A camera lens is stored and stood on a cap that closes its rear against dust, and we need the cup of that cap, 20,000 a year. Measured back from the lens's flat seating face, which is 63 mm across and which the cup's rim must meet, the lens projects 5 mm within a 54 mm diameter; a separate ABS ring that grips the lens has to be held concentric in the cup, its outside tapering from 61.1 mm at 0.2 mm behind the face to 60.8 mm at its rear end, 4.9 mm behind. The cup carries the lens's weight of about 2.1 N and is twisted on and off with dry fingers, which should also find a mark by touch, and it may be up to 75 mm across and 20 mm deep.

A closed cup with no undercuts comes out of a straight-pull mould, so I mould it in ABS, which also cements well to the ABS ring. The ring rests on a 0.45 mm ledge, 4.9 mm below the rim. Above the ledge the wall opens from 60.9 to 61.2 mm, following the ring's taper with 0.1 mm on the diameter for cement.

The outside widens from 63.2 mm at the foot to 65.5 mm near the rim, so the cavity draws off toward the foot. The 68 grip grooves are 0.5 mm deep and widen toward the foot for the same reason. At the thinnest, about 1.4 mm of wall remains behind them, against 1.8 mm in the floor, which keeps the section fairly even.

One rib, 0.9 mm high, is the mark for the fingers; a small well is sunk in its upper end. The cup is 12.3 mm deep overall, leaving 5.5 mm between the floor and the lens.

The model, in CadQuery:

```python
"""Rear cap, foot down: z = 0 is the underside of its foot, and the lens's seating face lies at Z_SEAT."""

import math

import cadquery as cq

PLAY = 0.05
VIEW = 270
Z_SEAT = 12.3
CAP_D, CAP_FOOT_D, CAP_EDGE = 65.5, 63.2, 0.4
CAP_FLOOR, CAP_BORE, CAP_SEAT, CAP_MOUTH, Z_LEDGE, Z_PARTING = 1.8, 59.8, 60.9, 61.2, 7.4, Z_SEAT - CAP_EDGE
GROOVES, GROOVE_W, GROOVE_FOOT_W, GROOVE_DEEP, Z_GROOVE = 68, 1.5, 1.9, 0.5, 10.3
RIB_AT, RIB_W, RIB_H, Z_RIB, Z_RAMP, WELL_W = VIEW - 22, 1.6, 0.9, 9.2, 11, 0.9


def cap_r(z):
    return CAP_FOOT_D / 2 + (CAP_D - CAP_FOOT_D) / 2 * z / Z_PARTING


def rib_slab():
    """The drafted width of the cap's index rib, along +x."""
    foot_w = RIB_W - 2 * Z_SEAT / math.tan(math.radians(89))
    return (
        cq.Workplane("YZ")
        .polyline([(-foot_w / 2, 0), (foot_w / 2, 0), (RIB_W / 2, Z_SEAT), (-RIB_W / 2, Z_SEAT)])
        .close()
        .extrude(CAP_D / 2 + 3)
    )


lean = cap_r(1) - cap_r(0)
outline = (
    cq.Sketch()
    .polygon([
        (-GROOVE_FOOT_W / 2, -1),
        (GROOVE_FOOT_W / 2, -1),
        (GROOVE_W / 2, Z_GROOVE),
        (-GROOVE_W / 2, Z_GROOVE),
        (-GROOVE_FOOT_W / 2, -1),
    ])
    .vertices(">Y")
    .fillet(CAP_EDGE)
)
groove = (
    cq.Workplane(cq.Plane(origin=(cap_r(0), 0, 0), xDir=(0, 1, 0), normal=(1, 0, -lean)))
    .placeSketch(outline)
    .extrude(GROOVE_DEEP, both=True)
)
grooves = (
    cq.Workplane("XY")
    .polarArray(0, RIB_AT + 180 / GROOVES, 360, GROOVES)
    .eachpoint(lambda loc: groove.val().moved(loc))
)

well = cq.Workplane("XY", origin=(CAP_D / 2 + 2 * PLAY, 0, Z_RIB + 0.2)).box(
    RIB_H, WELL_W, Z_SEAT, centered=(False, True, False)
)
rib = (
    cq.Workplane("XZ")
    .polyline([
        (cap_r(0) - 1, 0),
        (cap_r(0), 0),
        (cap_r(0.8) + RIB_H, 0.8),
        (cap_r(Z_RIB) + RIB_H, Z_RIB),
        (CAP_D / 2 + PLAY, Z_RAMP),
        (CAP_D / 2 - PLAY, Z_PARTING),
        (cap_r(0), Z_PARTING),
    ])
    .close()
    .extrude(RIB_W, both=True)
    .intersect(rib_slab())
    .cut(well)
)

cap = (
    cq.Workplane("XZ")
    .polyline([
        (0, 0),
        (CAP_FOOT_D / 2, 0),
        (CAP_D / 2, Z_PARTING),
        (CAP_D / 2 - CAP_EDGE, Z_SEAT),
        (CAP_MOUTH / 2, Z_SEAT),
        (CAP_SEAT / 2, Z_LEDGE),
        (CAP_BORE / 2 + 0.1, Z_LEDGE),
        (CAP_BORE / 2, CAP_FLOOR),
        (0, CAP_FLOOR),
    ])
    .close()
    .revolve(360, (0, 0, 0), (0, 1, 0))
    .faces("<Z")
    .edges()
    .fillet(CAP_EDGE)
    .edges(cq.selectors.NearestToPointSelector((0, 0, CAP_FLOOR)))
    .fillet(0.5)
    .cut(grooves)
    .union(rib.rotate((0, 0, 0), (0, 0, 1), RIB_AT))
)

result = cap
```
